Between a servo motor's hot rear bracket and its encoder sits a spacer that must slow the heat. The bracket reaches about 96 °C, and the circuit board should stay below 85 °C. Depths run rearward from the bracket's seat.

- Bracket: spigot 87.9 mm across, 5.5 long. Inside it, posts end at depth 5.8 on a 66 mm circle: M3 threads at 30°, 150° and 270°, and 3 mm dowels at 0° and 190° that locate the board.
- Board: 76 mm across, underside at depth 20, held by the M3 screws.
- Cover: rim at depth 8, bore 88 mm, 5.8 deep; four M4 screws on a 116 mm circle from 45° run through to the bracket.
- Turning parts: a 26 mm hub through the middle, and a 44 mm glass disc at depth 11 to 12.
- Both joints are sealed by O-rings of 1.5 mm cord; the cover has its own groove.
- Quantity: 12,000 a year.

An aluminium spacer would pass the bracket's heat straight to the board. I mould this one in PPS-GF40, which conducts far less and stays stiff at 96 °C. Whether the board stays below 85 °C is to be tested.

It is a ring with a 2.2 mm floor. The floor rests on the bracket's posts, and three posts of its own, 12 mm high, lift the board to depth 20. The M3 screws run through them. The dowels pass through 3.4 mm holes without touching, so the board is located from the bracket and moulding tolerances do not shift it.

The floor's 28 mm hole leaves 1 mm round the hub, and the floor stays 3 mm below the glass disc. Register and spigot have 0.15 mm of radial allowance for moulding. A rebate in the front face takes the O-ring. Four ears carry the cover screws; they are plastic under clamp load, so their creep needs a test. Most walls have 0.6° to 1.2° of draft.

CAD program (build123d, mm):

```python
"""Encoder base. A ring with a floor, between rear bracket and cover; the board stands on its three posts"""

from math import cos, radians, sin, tan
from build123d import *

STOCK = 0.5  # only sets the default lower height in roots(); this moulded part is not machined
DRAFT = 1.2
BLEND = 0.8
LEAD_IN = 0.5
CLEARANCE = {3: 3.4, 4: 4.5, 6: 6.6, 10: 11}
FLANGE = 180
SPIGOT_WALL = 3
END_PLAY = 0.3
GLAND_DEPTH = 1.2
GLAND_W = 2
GLAND_EDGE = 0.2
BASE_SEAT, COVER_JOINT_R, COVER_SPIGOT_L = 60, 44, 5.5
POST_R, POST_D, POST_TOP, POST_ANGLE = 33, 6.5, BASE_SEAT + COVER_SPIGOT_L + END_PLAY, 30
BOARD_DOWEL_D = 3
BOARD_DOWEL_ANGLES = (0, 190)
BASE_L = 8
BASE_PLAY = 0.15
BASE_EAR_R = 4.6
BASE_RIB_W = 2.5
BASE_HOLE_R = 14
BASE_POST_H = 12
COVER_R = 48
COVER_SCREW_R = 58
COVER_M = 4
SHELL_M = 3


def polar(radius, angle):
    return radius * cos(radians(angle)), radius * sin(radians(angle))


def slope(height, angle=DRAFT):
    """How far a drafted wall leans over its height."""
    return height * tan(radians(angle))


def outline(*corners, plane=Plane.XY):
    """A sketch through corners (u, v); a third number rounds that corner."""
    with BuildSketch(plane) as sketch:
        points = [corner[:2] for corner in corners]
        turn = sum(a[0] * b[1] - a[1] * b[0] for a, b in zip(points, points[1:] + points[:1]))
        Polygon(*(points if turn > 0 else points[::-1]), align=None)
        for u, v, radius in (corner for corner in corners if len(corner) == 3):
            fillet(sketch.vertices().sort_by_distance((u, v, 0))[0], radius)
    return sketch.sketch


def section(*corners):
    """Half a section through the axis, from corners (radius, z)."""
    return outline(*corners, plane=Plane.XZ)


def gland(radius, z, way):
    """Corners of a register's mouth at z: the O-ring's rebate, and the spigot's lead-in; way points into the bore."""
    return [(radius + GLAND_W + GLAND_EDGE, z), (radius + GLAND_W, z + way * GLAND_EDGE), (radius + GLAND_W, z + way * GLAND_DEPTH),
            (radius + GLAND_EDGE, z + way * GLAND_DEPTH), (radius, z + way * (GLAND_DEPTH + GLAND_EDGE))]


def around(radius, count, start, z=0, forward=False):
    """Places on a bolt circle; their Z points rearward, or forward."""
    return [Rot(Z=start + 360 * k / count) * Pos(radius, 0, z) * Rot(X=180 * forward) for k in range(count)]


def board_dowels(z):
    return [Pos(*polar(POST_R, angle), z) for angle in BOARD_DOWEL_ANGLES]


def drafted(sketch, height, angle=DRAFT):
    """Narrows away from its sketch, upward or downward."""
    with BuildPart() as prism:
        extrude(sketch, amount=height, dir=(0, 0, 1))
        draft(prism.faces().filter_by(Axis.Z, reverse=True), Plane((0, 0, sketch.face().center().Z), z_dir=(0, 0, height)), angle)
    return prism.part


def pin(diameter, length, angle=2):
    """A drafted boss or core pin that stands on the origin."""
    with BuildPart() as part:
        Cone(diameter / 2, diameter / 2 - slope(length, angle), length, align=(Align.CENTER, Align.CENTER, Align.MIN))
    return part.part


def roots(part, low=-STOCK, high=FLANGE):
    """The edges, between two heights, along which a part's last feature meets the rest."""
    return part.edges(Select.NEW).filter_by_position(Axis.Z, low + 0.01, high - 0.01)


floor, top, register, spigot = POST_TOP - BASE_SEAT, BASE_L + COVER_SPIGOT_L, COVER_JOINT_R + BASE_PLAY, COVER_JOINT_R - BASE_PLAY
post_h, inside = BASE_L + BASE_POST_H - floor, COVER_JOINT_R - SPIGOT_WALL + 0.5
with BuildPart() as part:
    revolve(section((COVER_R + slope(BASE_L, 1), 0), *gland(register, 0, 1), (register - slope(floor, 0.6), floor, 0.25), (BASE_HOLE_R, floor), (BASE_HOLE_R + 0.1, BASE_L),
                    (inside, BASE_L, BLEND), (inside + slope(COVER_SPIGOT_L), top), (spigot - LEAD_IN, top), (spigot - slope(COVER_SPIGOT_L, 0.6), top - LEAD_IN),
                    (spigot, BASE_L), (COVER_R, BASE_L)), Axis.Z)
    with BuildSketch(mode=Mode.PRIVATE) as ear:
        with PolarLocations(COVER_SCREW_R, 1, 45):
            Circle(BASE_EAR_R)
            Rectangle(COVER_SCREW_R - COVER_R + 1, BASE_RIB_W, align=(Align.MAX, Align.CENTER))
    with PolarLocations(0, 4):
        add(drafted(ear.sketch, BASE_L, 1))
    with Locations(*around(POST_R, 3, POST_ANGLE, BASE_L - 1)):
        add(pin(POST_D + 2 * slope(BASE_POST_H), BASE_POST_H + 1, DRAFT))
    fillet(roots(part, 0), BLEND)
    for places, hole, length in ((around(COVER_SCREW_R, 4, 45, BASE_L), CLEARANCE[COVER_M], BASE_L), (board_dowels(BASE_L), CLEARANCE[BOARD_DOWEL_D], BASE_L - floor),
                                 (around(POST_R, 3, POST_ANGLE, BASE_L + BASE_POST_H), CLEARANCE[SHELL_M], post_h)):
        with Locations(*[place * Rot(X=180) for place in places]):
            add(pin(hole + 2 * slope(length, 0.6), length, 0.6), mode=Mode.SUBTRACT)

result = part.part
```
